- Job: the on/off key in a toy robot's belly. A child presses it and should recognise it by touch.
- Datum: the tip of the switch plunger behind it, 3.5 mm in diameter; forward is positive. The plunger moves back 0.25 mm to switch and springs back by itself.
- Belly panel: a triangular opening centred on the plunger. Its corners, before rounding, lie at (±7.9, −5.2) and (0, 9.0) mm, with radii of 2.4 mm below and 2.2 mm on top.
- Round the opening, the panel's rear has a flat seat 1.4 mm wide, 3.7 mm forward of the datum. At the two lower corners the panel's curved wall stands further back than this seat: about 3.5 mm forward of the datum at 0.7 mm from the opening's edge. The outer surface slopes, from about 6 mm forward at the opening's lower edge to 8.4 mm at its upper tip.
- The key goes in from behind and must not come out at the front.
- Indoor use, greasy fingers.
- 100,000 a year.

The key has to reach a small plunger, stay behind the panel and move freely over a very short stroke. Injection-moulded ABS gives the shape in one piece.

The triangle runs at least 0.2 mm clear of the opening on each side. A 1 mm flange, 0.9 mm larger all round, overlaps the panel by 0.7 mm and keeps the key in. Its front lies at 3.2 mm, which leaves 0.5 mm to the flat seat and about 0.3 mm to the panel's curved wall at the two lower corners. A front at 3.4 mm would leave 0.3 mm to the flat seat, but under 0.1 mm at these corners. Mouldings and switch can vary by more than that, so the panel could push the key onto the switch.

A 2.4 mm stem reaches back to the datum and presses the plunger on its centre. The face stands at 7.7 mm: proud of the panel in the middle and below, even when pressed, and sunk by about 0.7 mm at the upper tip. The key is hollow, with walls of about 1.4 mm and a 1.6 mm face, to limit sink marks. The stem, 2.5 mm thick at its root, can still leave a slight one in the middle of the face. A power sign 0.25 mm deep is there for the finger.

The part in CadQuery (millimetres):

```python
"""Power key. Y points up and Z forward; the datum, the plunger's tip, lies at (0, 168.6, 13.2)."""

import math
import cadquery as cq

RIB = 1.4
DRAFT = 1
PIN_DRAFT = 0.6
BOARD_T = 1.2
KEY, KEY_Z = [(7.6, -5), (0, 8.6), (-7.6, -5)], 168.6
KEY_TOP_R, KEY_LOW_R = 2, 2.2
KEY_SEAT_W, KEY_FACE_W = 16.4, 20.9  # the flange's front, clear of the panel's curved wall at the lower corners too; the face
MAIN_BOARD_W = 7

SWITCH_H = 5
SWITCH_W = MAIN_BOARD_W + BOARD_T


def key_outline(w, inset=0):
    """The key's rounded triangle at height w, drawn in by inset."""
    triangle = (
        cq.Sketch()
        .polygon(KEY + KEY[:1])
        .vertices(">Y").fillet(KEY_TOP_R)
        .reset()
        .vertices("<Y").fillet(KEY_LOW_R)
        .reset()
    )
    wire = triangle.wires().val().moved(cq.Location((0, KEY_Z, w)))
    outline = cq.Workplane("XY", origin=(0, KEY_Z, w)).add(wire).toPending()
    return outline.offset2D(-inset) if inset else outline


def key_hollow(wall=RIB):
    w0, w1 = KEY_SEAT_W - 3, KEY_FACE_W - wall - 0.2
    return key_outline(w0, wall).extrude(w1 - w0, taper=DRAFT)


side_h = KEY_FACE_W - 0.5 - KEY_SEAT_W
body = (
    key_outline(KEY_SEAT_W)
    .extrude(side_h, taper=math.degrees(math.atan2(0.08, side_h)))
    .faces(">Z").wires().toPending()
    .extrude(0.5, taper=math.degrees(math.atan2(0.5 - 0.08, 0.5)))
)
flange = key_outline(KEY_SEAT_W - 1, -0.9).extrude(1, taper=DRAFT)

# the plunger, rooted in the key's face wall
plunger_w = SWITCH_W + SWITCH_H
plunger = (
    cq.Workplane("XY", origin=(0, KEY_Z, plunger_w))
    .circle(2.4 / 2)
    .extrude(KEY_FACE_W - RIB - plunger_w, taper=-PIN_DRAFT)
)

# the power sign, felt by the finger
sign = (
    cq.Sketch()
    .circle(2.6)
    .circle(2, mode="s")
    .push([(0, 2)]).rect(2, 4, mode="s")
    .reset()
    .push([(0, 1.8)]).rect(0.6, 3.6)
    .reset()
)
sign_cut = (
    cq.Workplane("XY", origin=(0, KEY_Z - 0.8, KEY_FACE_W))
    .placeSketch(sign)
    .extrude(-0.25)
)

result = body.union(flange).cut(key_hollow()).union(plunger).cut(sign_cut)
```
